Half a turn of this gear starts a record; the other half ends it. Its axis is the datum: a fixed 6 mm post, 9.2 mm long above its shoulder. At x = 63 mm an 18-tooth, module 1 pinion, 4 to 9.8 mm above the shoulder, turns constantly; it must run free while the gear parks itself at 0 and 180 degrees. A 5 mm follower, sprung inward and reaching 6.5 mm up, sits on a 43 mm lever pivoted at (-34.8, -38.3), parked at (6.3, -25.8). Lever angles from there, by gear angle: 6: -1; 68: 7.6; 110: 12.1; 174 and 186: -1; 214: -4.5; 275: -14.4; 290: -15.9; 354: -1. Pawls on 3 mm pins at (43, 17) and (-43, -17) swing 10 and 11 degrees, and a lever on the second pin 24; their pegs hang through the gear, at rest just inside radius 45, and swing outward. The first pawl's peg is 4 mm wide and 3 mm deep, at -3 degrees; the second's 3 by 2.5 mm, at 184.7; the lever's 4 by 3 mm, at 193.3. Yearly need: 100,000.

Teeth, cam and pawl bearings must keep their places to one another, so I make them in one acetal moulding, which runs quietly on greased surfaces.

The centre distance of 63 mm gives a pitch of 108 teeth. Four are left out at each parking place, so the next teeth clear the pinion's tips by 1.5 mm. The rim is 4 mm high on a 2 mm web. A hub 9 mm long keeps this wide gear from rocking on its post.

The cam is a wall 2.6 mm thick and 3 mm high under the web. The sprung follower runs on its outside, so one wall is enough. Its curve is the follower's path less 2.5 mm, eased between the given angles. A shallow V notch at each parking place holds the gear.

Two bosses with 3.2 mm holes carry the pawls. Three windows let the pegs through, and their ends serve as stops at 10, 11 and 24 degrees. Teeth and track lie in the same half of the mould.

The model, in CadQuery:

```python
"""Cam gear.

It is drawn about its axis, but heights are from the player's deck: the post's shoulder is at z = -24.
SPINDLE, ARM, CAM and CONTROL are places on the player, from which the follower lever's angles are worked out.
"""

from math import acos, atan2, cos, degrees, pi, radians, sin, tan
import cadquery as cq


def polar(r, angle, centre=(0, 0)):
    return cq.Vector(centre) + cq.Vector(r * cos(radians(angle)), r * sin(radians(angle)))


def bearing(v):
    return degrees(atan2(v.y, v.x))


def turned(point, angle, centre=(0, 0)):
    v = cq.Vector(point) - cq.Vector(centre)
    c, s = cos(radians(angle)), sin(radians(angle))
    return cq.Vector(centre) + cq.Vector(v.x * c - v.y * s, v.x * s + v.y * c)


DRAFT = 0.6
PIVOT_D = 6
PLAY = 0.25
SPINDLE = cq.Vector(-20, -21.5)
ARM = cq.Vector(149, 106)
CRANK_Y = -211
OFFSET = 30
STYLUS_AHEAD = 26
STYLUS = polar(STYLUS_AHEAD, -90 - OFFSET, (0, CRANK_Y))
SWING = 39


def swing_to(radius):
    """How far the arm swings from its rest to bring the stylus to a radius of the record."""
    d, reach = (ARM - SPINDLE).Length, STYLUS.Length
    return bearing(STYLUS) - bearing(SPINDLE - ARM) - degrees(acos((d * d + reach * reach - radius * radius) / (2 * d * reach)))


MODULE, PINION_TEETH, CAM_TEETH, GAP_TEETH, BACKLASH = 1, 18, 108, 4, 0.3
CAM_ANGLE = bearing(SPINDLE - ARM)
CAM = polar(-MODULE * (PINION_TEETH + CAM_TEETH) / 2, CAM_ANGLE, SPINDLE)
CAM_Z, CAM_WEB_Z, CAM_RIM_Z, TRACK_Z, CAM_HUB_Z = -15, -17, -19, -20, -24
PAWL = cq.Vector(43, 17)
PAWL_TURN = 10
PEG_R = 45
START_PEG, REJECT_PEG, TRIP_PEG = (-3, 4, 3), (4.7, 3, 2.5), (13.3, 4, 3)  # angle, width and depth of the pegs under start pawl, trip pawl and trip lever
REJECT_TURN = 11  # the trip pawl's stop, which leaves room for the play of the reject button and its lever
TRIP_TURN = 24
CONTROL = cq.Vector(35, 68)
FOLLOWER = polar(43, 234)
FOLLOWER_D = 5
LINK_R = 25
LOST = 4.5
DETENT = 1
OVERRUN, OVERTRAVEL = 0.3, 1.5  # degrees by which the cam passes the size selector's stops and the link's home stop
LINK_ANGLE = bearing(CONTROL - ARM) + SWING / 2


def link_pin(swing):
    """The bearing of the link's pin from the control arm's pivot."""
    return bearing(polar(LINK_R, LINK_ANGLE - swing, ARM) - CONTROL)


IN_30, IN_17 = (LOST + link_pin(swing_to(r)) - link_pin(0) for r in (148, 85))  # lead-in grooves (IEC 60098)
OUT = LOST + link_pin(SWING) - link_pin(0) + OVERTRAVEL
CAM_LAW = [(0, -DETENT), (6, -DETENT), (68, IN_30 + OVERRUN), (110, IN_17 + OVERRUN), (174, -DETENT),
           (186, -DETENT), (214, -LOST), (275, OVERTRAVEL - OUT), (290, -OUT), (354, -DETENT), (360, -DETENT)]


def level(z):
    return cq.Workplane("XY", origin=(0, 0, z))


def post(d, z0, z1, spot=(0, 0)):
    """A boss, or a hole whose mouth is at z0."""
    height = abs(z1 - z0)
    foot = cq.Vector(spot) + cq.Vector(0, 0, z0)
    cone = cq.Solid.makeCone(d / 2, d / 2 - height * tan(radians(DRAFT)), height, foot, cq.Vector(0, 0, 1 if z1 > z0 else -1))
    return cq.Workplane(obj=cone)


def tooth(count, angle):
    """Points of one involute tooth at an angle, from root to root."""
    pitch = MODULE * count / 2
    base, root, tip = pitch * cos(radians(20)), pitch - 1.25 * MODULE, pitch + MODULE
    unwound = lambda r: tan(acos(base / r)) - acos(base / r)
    half = lambda r: degrees((pi * MODULE - BACKLASH) / 4 / pitch + unwound(pitch) - unwound(r))
    rising = [polar(r, angle - half(r)) for r in (root, pitch, tip)]
    falling = [polar(r, angle + half(r)) for r in (tip, pitch, root)]
    return rising + falling


def cam_outline():
    """Points of the track: the path of the follower's centre over the cam, less its radius."""
    def centre(turn):
        (t0, a0), (t1, a1) = next(pair for pair in zip(CAM_LAW, CAM_LAW[1:]) if turn % 360 <= pair[1][0])
        angle = a0 + (a1 - a0) * (1 - cos(pi * (turn % 360 - t0) / (t1 - t0))) / 2
        return turned(CONTROL + turned(FOLLOWER, angle) - CAM, -CAM_ANGLE - turn)

    return [centre(t) + turned((centre(t + 0.1) - centre(t - 0.1)).normalized(), -90) * (FOLLOWER_D / 2) for t in range(0, 360, 4)]


pitch, parked = 360 / CAM_TEETH, turned(CONTROL + FOLLOWER - CAM, -CAM_ANGLE)
root_r = MODULE * (CAM_TEETH / 2 - 1.25)
teeth = [
    tooth(CAM_TEETH, half + pitch * (i + (GAP_TEETH + 1) / 2))
    for half in (0, 180)
    for i in range(CAM_TEETH // 2 - GAP_TEETH)
]
start = teeth[-1][-1]
outline = level(CAM_RIM_Z).moveTo(start.x, start.y)
for previous, (low, mid, top, top_2, mid_2, low_2) in zip(teeth[-1:] + teeth[:-1], teeth):
    outline = (
        outline.threePointArc((previous[-1] + low).normalized() * root_r, low)
        .threePointArc(mid, top)
        .lineTo(top_2.x, top_2.y)
        .threePointArc(mid_2, low_2)
    )
cam = outline.close().extrude(CAM_Z - CAM_RIM_Z)
cam = cam.cut(level(CAM_RIM_Z).circle(101 / 2).extrude(CAM_WEB_Z - CAM_RIM_Z))

# The track, with a notch that parks the cam at each gap
points = cam_outline()
track = (
    level(TRACK_Z)
    .spline(points, periodic=True, makeWire=True)
    .spline([p - p.normalized() * 2.6 for p in points], periodic=True, makeWire=True)
    .extrude(CAM_WEB_Z - TRACK_Z)
)
for half in (0, 180):
    angle = bearing(parked) + half
    tip = polar(parked.Length - FOLLOWER_D / 2 / cos(radians(22)), angle)
    notch = level(TRACK_Z).polyline([tip, polar(6, angle - 68, tip), polar(6, angle + 68, tip)]).close()
    track = track.cut(notch.extrude(CAM_WEB_Z - TRACK_Z))
cam = cam.union(track)
cam = cam.union(post(10.6, CAM_WEB_Z, CAM_HUB_Z))
cam = cam.cut(post(PIVOT_D + PLAY, CAM_HUB_Z, CAM_Z))

# Each pawl has a bearing, and each peg a window whose ends stop it
for spot in (PAWL, PAWL * -1):
    cam = cam.union(post(6.4, CAM_WEB_Z, CAM_RIM_Z, spot))
cam = cam.cut(level(CAM_RIM_Z).pushPoints([PAWL, PAWL * -1]).circle(3.2 / 2).extrude(CAM_Z - CAM_RIM_Z))
for half, (angle, width, depth), turn in ((0, START_PEG, PAWL_TURN), (180, REJECT_PEG, REJECT_TURN), (180, TRIP_PEG, TRIP_TURN)):
    corners = [turned((r, s * (width / 2 + 0.4)), angle) for r, s in ((PEG_R - depth - 0.02, 1), (PEG_R - depth - 0.02, -1), (PEG_R + 0.02, -1), (PEG_R + 0.02, 1))]
    window = [turned(p, half) for p in corners[:2] + [turned(c, turn, PAWL) for c in corners[1:]]]
    cam = cam.cut(level(CAM_WEB_Z).polyline(window).close().extrude(CAM_Z - CAM_WEB_Z))

result = cam
```
